The body of an indoor robot has a fixed upper cover and a skirt below it that slides on from behind. Along the straight sides their edges must stay flush. Design the small piece that lines them up, two to a side.

- Both covers are ABS, 3 mm thick, with their outer faces flush.
- The cover's lower edge is the datum; the skirt's upper edge lies 1 mm below it.
- The walls are straight lengthwise and curve upright with a radius of 2900 mm.
- The piece is fixed to the cover's inner face, shows nothing outside, and lets the skirt slide past lengthwise.
- Screws elsewhere hold the skirt; this piece only guides it.
- 400 pieces a year.

The skirt needs a surface behind it, level with the cover's inner face. A flat plate bonded across the seam gives that. It stops the skirt's edge from going in, but not from standing out, and the nearest screws are some 150 mm below that edge. So I ask the skirt's designer to form its upper edges leaning in by 2 mm a side, to spring lightly onto the plates. Without that lean the plates alone don't keep the edges flush. Over 30 mm the wall's curve departs from flat by only 15 x 15/5800 = 0.04 mm, so the plate needs no forming.

I make it 30 x 30 mm. Half lies on the cover, which gives about 450 mm2 for the bond. The other half reaches below the edge and, past the 1 mm gap, backs the skirt over 14 mm. The corners are rounded by 4 mm, which only takes off the points. The skirt's front edge comes from behind, up to 2 mm further in than the plate's face, and a square rear edge on the plate would catch it. So that edge has a bevel of 2.5 mm at 45 degrees on the face toward the covers, filed or milled after cutting. The front edge has the same bevel, so that either bevelled end may go to the rear. They take 2 x 2.5 x 15 = 75 mm2 from the bond and leave about 375 mm2.

It is cut by laser from 3 mm ABS, the same sheet as the covers, so one adhesive suits both faces.

CAD program (CadQuery, mm):

```python
"""Cover tab. Bonded in the top cover, it guides the skirt, which slides on from behind"""

import cadquery as cq

WALL = 3
TAB = (30, 40)
LEAD_IN = 2.5  # bevel that lifts the skirt's front edge, which leans in by 2, onto the plate


outline = (
    cq.Workplane("XY")
    .rect(TAB[1] * 0.75, TAB[0])
    .extrude(WALL)
    .edges("|Z")
    .fillet(4)
)

tab = (
    cq.Workplane("XY")
    .box(TAB[1] * 0.75, TAB[0], WALL, centered=(True, True, False))
    .faces(">Z")
    .edges("|X")
    .chamfer(LEAD_IN)  # y runs lengthwise: front and rear edges, so that either may go to the rear
    .intersect(outline)
)

result = tab
```
